- Job: the lower of two lugs that hold the upright steering pin of a jointed 1.1 t site machine.
- Datum: pin axis, and the underside of the front chassis floor.
- The pin is 40 mm. The rear frame's bush flange, 52 mm across, rests on the lug's top face, which lies level with the floor's underside.
- The floor, with the upright wall on its edge, ends 95 mm forward of the pin axis.
- The rear frame's edge lies 69 mm behind the axis, at the lug's own height, and sweeps 30° each way.
- Loads: up to 37 kN fore and aft from steering and frame bending; 4 kN downward if the rear wheels hang free.
- Wet concrete, hosing down.
- 150 a year.

The downward load sets the thickness. It acts 95 mm beyond the floor's edge, where the lug is 140 mm wide. In 15 mm plate that gives 4,000 × 95 / 5,250 mm³ = 72 MPa; 10 mm would see 163 MPa.

I cut it by laser from S235, which welds readily to a chassis floor. The root runs 70 mm under the floor, so there is a long edge to weld on each side. Just past the floor's edge the sides begin to taper toward the pin. At the hole about 24 mm of metal remains on each side, and 37 kN over 713 mm² is 52 MPa.

The free end stops 42 mm behind the axis with corners rounded to 20 mm. At full lock the rear frame still passes about 22 mm away. The hole is bored to 40 mm after welding, in line with the upper lug, because heat would pull a finished hole out of line. The program draws it as bored; the laser cuts it to 39.2 mm, which leaves 0.8 mm to bore.

CAD program (FreeCAD, mm):

```python
"""Lower pivot lug. The origin is on the pin's axis at the lug's underside, 15 mm below the floor's underside; +x points aft."""

import FreeCAD as App
import Part
from FreeCAD import Vector

KINGPIN_D = 40
PIVOT_LUG_T = 15

root = [(-165, -70), (-80, -70)]

half = root + [(42, -30)]
points = half + [(x, -y) for x, y in reversed(half)]
outline = Part.makePolygon([Vector(x, y, 0) for x, y in points + points[:1]])
lug = Part.Face(outline).extrude(Vector(0, 0, PIVOT_LUG_T))

corners = [
    e for e in lug.Edges
    if abs(e.CenterOfMass.x - 42) < 0.01 and abs(e.CenterOfMass.z - PIVOT_LUG_T / 2) < 0.01
]
lug = lug.makeFillet(20, corners)
lug = lug.cut(Part.makeCylinder(KINGPIN_D / 2, PIVOT_LUG_T + 2, Vector(0, 0, -1)))

result = lug
Part.show(result)
```
